Air for the culture, up to 4 L/min, enters the fermenter's mixer through this nipple. It sits on the moving core and travels with it: 6 mm of stroke at up to 20 Hz.

The core's port rises outward at 20° to the horizontal. Along the port, measured from the mixer's axis, an M5 internal thread lies between 2 and 7.8 mm. At 7.8 mm there is a flat seat, 8 mm across, for a PTFE ring of 5.1 x 7.8 x 1 mm.

A fixed head surrounds the core, with its outer face at 22 mm radius. The nipple passes through an upright slot in it, 9 mm wide, and must not touch. It is fitted and tightened from outside, with the head already in place.

The hose is silicone, 4 x 6 mm, and is secured with a 2.5 mm cable tie. Pressure can reach 1 bar, and all of it is steamed at 121 °C. Yearly need: 200.

This nipple is tightened from outside a wall that it passes through, and that sets its length. The body is 7.8 mm thick, 0.6 mm clear of the slot on each side. It runs out to about 26 mm from the mixer's axis, so its 7 mm spanner flats lie at the head's outer face.

At the inner end, 5.2 mm of M5 shank enters the core, and the body's shoulder squeezes the PTFE ring on its seat. The ring is as wide as the shoulder, so the whole of it is loaded.

The bore is 2.5 mm: 4 L/min passes at 66,700 mm³/s / 4.9 mm² = 13.6 m/s, and about 0.75 mm of wall is left under the thread.

The barb is 5.2 mm, which stretches the hose by 30%. Behind it a 4.5 mm neck, 6 mm long, gives the tie a place from which it cannot slip over the barb.

It is turned from 316L, which stands steam and damp air, and the flats are milled.

The part in CadQuery (millimetres):

```python
"""Air nipple. z runs outward along the port; z = 0 is the inner end, 2.6 mm from the mixer's axis."""

import cadquery as cq

NIPPLE_IN = 5.2
BARB_D = 5.2
BARB_NECK = 4.5

nipple = (
    cq.Workplane("XZ")
    .polyline([
        (1.25, 0),
        (2, 0),
        (2.5, 0.5),
        (2.5, NIPPLE_IN + 1),
        (3.9, NIPPLE_IN + 1),
        (3.9, 25),
        (BARB_NECK / 2, 25),
        (BARB_NECK / 2, 31),
        (BARB_D / 2, 31),
        (2, 35),
        (1.25, 35),
    ])
    .close()
    .revolve(360, (0, 0, 0), (0, 1, 0))
)

# two flats, 7 across
flats = (
    cq.Workplane("XY")
    .workplane(offset=21)
    .pushPoints([(7 / 2 + 2, 0), (-7 / 2 - 2, 0)])
    .rect(4, 14)
    .extrude(4)
)

result = nipple.cut(flats)
```
